The boom of a cantilever parasol pivots on a carriage that ropes haul up and down the mast. All sizes are from the boom's pivot, a 14 mm pin.

The boom's end is 40.4 mm wide over its bushes, has a 32.5 mm nose radius and swings from 15 to 81 degrees above level. Behind it, the mast's front face is 43.5 mm away and has a 36 mm slot. Inside, six rollers, 48.4 mm in diameter, run in pairs on 14 mm axles, 73.5 mm behind the pivot; their inner faces are 16.8 off centre. A 14 mm wide sheave, 40 mm in diameter with its rope at 18.5 mm radius, shares the middle axle. From its top a 3 mm rope crosses to the underside of an equal sheave on the pivot. Winch ropes pull on the upper and lowest axles. Travel stops stand in the track 145 mm above and below the pivot at the ends of the stroke; they reach from the track's back wall, 98 mm behind the pivot, to 86 mm behind it.

In a gust the boom pulls outward with 5.1 kN, presses down with 1.8 kN and twists with 230 Nm. Outdoors, in view, 600 a year. We have no foundry.

Seen from above, the shape is the same all the way up: a fork for the boom, a cross plate, and two legs through the slot. So I extrude that section in 6061-T6, saw slices 290 mm long to meet the stops, and mill the side outline. The two gaps, for the boom and the sheave, are milled to width too: open forks this deep can leave the press over half a millimetre off, and each gap has only 0.6 mm to spare. The die therefore makes both 1.5 mm narrower than drawn. It is powder coated with the four cross bores plugged, since a coat of some 0.08 mm a face would shut the pivot's bore on its pin.

The cheeks are 9.5 mm thick and 41 apart, which leaves the boom 0.6 mm in all, or some 0.4 once coated. From the side they taper from the full height to a 33 mm nose round the pivot, since the load spreads from there to the axles.

The 8 mm cross plate clears the mast by 1.5 mm. The legs are 33 mm over both, 1.5 clear of the slot on each side, with 14.6 between them for the sheave. Axle holes at -105, 0 and 105 mm spread the rollers against tilting, and the axles are pressed in. The rope crosses from over one sheave to under the other, so it passes the plate at pivot height, through a 12 mm hole.

The part in FreeCAD (millimetres):

```python
"""Carriage."""

import FreeCAD as App
import Part
from FreeCAD import Vector
from math import acos, atan2, cos, hypot, sin

MAST = (145, 85, 235, 6)
TIGHT = 0.03  # interference of the press fits in metal
WEB_X = 15
WEB = 6
LIP = 5.5
TRACK_BACK = WEB_X + WEB / 2
TRACK_FRONT = MAST[0] / 2 - LIP
AXLE_X = (TRACK_BACK + TRACK_FRONT) / 2
PIVOT_X = 116
PIN = 14
GAP = 41
FORK = 60
SHEAVE_SLOT = 14.6
CARRIAGE_HALF, NOSE, CARRIAGE_PLATE, LEGS, AXLES = 145, 33, (-42, -34), (-92, 33), (-105, 0, 105)


def cross_holes(d, *places):
    """Through holes along y, at (x, z)."""
    return [Part.makeCylinder(d / 2, 200, Vector(x, -100, z), Vector(0, 1, 0)) for x, z in places]


def end_holes(d, x0, x1, *places):
    """Holes along x from x0 to x1, at (y, z)."""
    return [Part.makeCylinder(d / 2, x1 - x0, Vector(x0, y, z), Vector(1, 0, 0)) for y, z in places]


def carriage_section():
    back, front = CARRIAGE_PLATE
    half = [(back, SHEAVE_SLOT / 2), (LEGS[0], SHEAVE_SLOT / 2), (LEGS[0], LEGS[1] / 2), (back, LEGS[1] / 2),
            (back, FORK / 2), (NOSE + 1, FORK / 2), (NOSE + 1, GAP / 2), (front, GAP / 2)]
    outline = half + [(x, -y) for x, y in reversed(half)]
    points = [Vector(x, y, -CARRIAGE_HALF - 1) for x, y in outline]
    face = Part.Face(Part.makePolygon(points + points[:1]))
    solid = face.extrude(Vector(0, 0, 2 * (CARRIAGE_HALF + 1)))
    corners = [e for e in solid.Edges if e.BoundBox.ZLength > CARRIAGE_HALF and e.CenterOfMass.x < NOSE]
    return solid.makeFillet(1, corners)


def carriage_side():
    """The side outline, whose flanks run from the shoulders to a round nose, with rounded rims."""
    base, shoulder = LEGS[0] - 5, CARRIAGE_PLATE[1] + 5
    touch = atan2(shoulder, CARRIAGE_HALF) + acos(NOSE / hypot(CARRIAGE_HALF, shoulder))
    x, z = NOSE * sin(touch), NOSE * cos(touch)
    y = FORK / 2
    flanks = Part.makePolygon([
        Vector(x, y, z),
        Vector(shoulder, y, CARRIAGE_HALF),
        Vector(base, y, CARRIAGE_HALF),
        Vector(base, y, -CARRIAGE_HALF),
        Vector(shoulder, y, -CARRIAGE_HALF),
        Vector(x, y, -z),
    ])
    nose = Part.Arc(Vector(x, y, -z), Vector(NOSE, y, 0), Vector(x, y, z)).toShape()
    solid = Part.Face(Part.Wire(flanks.Edges + [nose])).extrude(Vector(0, -FORK, 0))
    shoulders = [e for e in solid.Edges
                 if abs(e.CenterOfMass.x - shoulder) < 0.01 and abs(e.CenterOfMass.y) < 0.01]
    solid = solid.makeFillet(8, shoulders)
    rims = [e for e in solid.Edges if abs(e.CenterOfMass.y) > FORK / 2 - 0.01]
    return solid.makeFillet(3, rims)


holes = (
    cross_holes(PIN, (0, 0))
    + cross_holes(PIN - TIGHT, *[(AXLE_X - PIVOT_X, z) for z in AXLES])
    + end_holes(12, *CARRIAGE_PLATE, (0, 0))  # rope way
)
result = carriage_side().common(carriage_section()).cut(holes).removeSplitter()
Part.show(result)
```
